Plug-in arms and skids on our drone need a catch that snaps in by itself and opens under a thumb: five per aircraft, 1,000 a year. Measure x outward from the seam and z up from the pocket's floor.

A 3 mm pin at x = 25, z = 5.5 crosses a channel 19 mm wide inside with a 2 mm floor. The window it drops into is 23 mm wide, from x = −15 to −7. Its outer face is undercut 15°, and the wall's top is at z = 0 to 0.75. Under the window lies the top of the plug, at z = −2.3 on arms and −3 on skids. An 8 mm spring at x = 39 stands on z = 1.2, 10 mm long when fitted. Channel screws at x = 15.5 and 50 must be reachable with the catch in place. On arms a switch senses a 3 × 2 mm magnet at x = −11, z = 4, in the catch's right flank (−y) as one looks outward.

Worst pull: 324 N, the whole loaded aircraft hung from one arm. Rain and grit.

A rocker answers both demands: the spring lifts the tail and so holds the barb down, and a thumb on the tail raises it. It is milled from 7075-T6, 18 mm wide, which leaves 0.5 mm a side in the channel, and anodised.

The barb's face leans 15° to match the window. At its tip, the line back to the pin slopes 13.4°. Because the undercut is steeper than that, a pull turns the barb further in, even without friction. The barb reaches 2.2 mm below the floor, on arms only 0.1 mm short of the plug; 324 N over 18 × 2.2 mm is about 8 MPa.

A 28° ramp ahead of the barb rides up the socket's edge on the way in. The tail's underside slopes 8°, so it lands flat on the channel when the barb is clear.

A 7 mm hole gives a key access to the inner screw, and the tail stops at x = 46, short of the outer one. Hollow corners have 3 mm radii.

The part in CadQuery (millimetres):

```python
"""Latch hook. A rocker: the barb's ramp lifts it on the way in, a thumb on the tail lifts it out of its window."""

import math
import cadquery as cq

HOOK_W, HOOK_PIVOT, HOOK_SWING = 18, (25, 5.5), 8
HOOK_UNDERCUT, HOOK_PLAY, HOOK_BITE, HOOK_THROAT = 15, 0.9, -2.2, 4.5  # degrees; to the window's edge, so that the barb drops when the arm or skid still has 0.7 to go; heights of the barb's tip and root
HOOK_RAMP = (28, 7.2, 1)  # degrees, length, and the flat at the barb's tip
HOOK_HEEL, HOOK_TAIL = (8, 11.5), 46
HOOK_BACK = ((46, 11.5), (43.5, 14), (28, 14), (23, 17), (7, 17), (-1, 8.5), (-11, 8.5))
HOOK_CORNER, HOOK_EYE = 3, (14, 10.2, 19, 7)  # radius of the hollow corners; x, z, length and height of a slot through the hump
HOOK_WINDOW = (-15, -7, 23, 2)  # from, to, width, corner radius
BRACKET = (11, 54.5, 23, 12, 2)  # from, to, width, height, wall
BRACKET_SCREWS, KEY_HOLE_D = (15.5, 50), 7
PIN_D = 3
SPRING_X = 39
SPRING_D = 8
SPRING_FITTED = 10
SPRING_SEAT = 1.2
HOOK_MAGNET = (3, 2)
HOOK_MAGNET_AT = (-11, 4)


def slope(angle):
    return math.tan(math.radians(angle))


def peg(at, way, diameter, length):
    """A round pin, or the hole for one, from a point along a direction."""
    return cq.Workplane(cq.Plane(origin=at, normal=way)).circle(diameter / 2).extrude(length)


def hook_profile():
    """From the side. The underside of the tail comes to lie on the bracket when the barb is clear."""
    angle, run, flat = HOOK_RAMP
    barb = lambda z: (HOOK_WINDOW[1] - HOOK_PLAY - z * slope(HOOK_UNDERCUT), z)
    toe, seat = barb(HOOK_BITE)[0] - flat, BRACKET[4]
    under = [(toe - run, HOOK_BITE + run * slope(angle)), (toe, HOOK_BITE), barb(HOOK_BITE), barb(HOOK_THROAT), (HOOK_HEEL[0], HOOK_THROAT), (HOOK_HEEL[1], seat),
             (HOOK_PIVOT[0], seat), (HOOK_TAIL, seat + (HOOK_TAIL - HOOK_PIVOT[0]) * slope(HOOK_SWING))]
    outline = [*under, *HOOK_BACK, (toe - run, HOOK_THROAT)]
    hollows = [*under[3:5], HOOK_BACK[2], HOOK_BACK[5]]
    return outline, hollows


outline, hollows = hook_profile()

hook = (
    cq.Workplane("XZ", origin=(0, HOOK_W / 2, 0))
    .polyline(outline).close()
    .moveTo(*HOOK_EYE[:2]).slot2D(*HOOK_EYE[2:])
    .extrude(HOOK_W)
    .edges("|Y")
    .filter(lambda e: any(math.hypot(e.Center().x - x, e.Center().z - z) < 0.01 for x, z in hollows))
    .fillet(HOOK_CORNER)
    .cut(peg((HOOK_PIVOT[0], -HOOK_W / 2, HOOK_PIVOT[1]), (0, 1, 0), PIN_D + 0.1, HOOK_W))
    .cut(peg((BRACKET_SCREWS[0], 0, 0), (0, 0, 1), KEY_HOLE_D, 20))
    .cut(peg((SPRING_X, 0, SPRING_SEAT), (0, 0, 1), SPRING_D + 1, SPRING_FITTED))
    .cut(peg((HOOK_MAGNET_AT[0], -HOOK_W / 2, HOOK_MAGNET_AT[1]), (0, 1, 0), HOOK_MAGNET[0] + 0.1, HOOK_MAGNET[1]))
)

result = hook
```
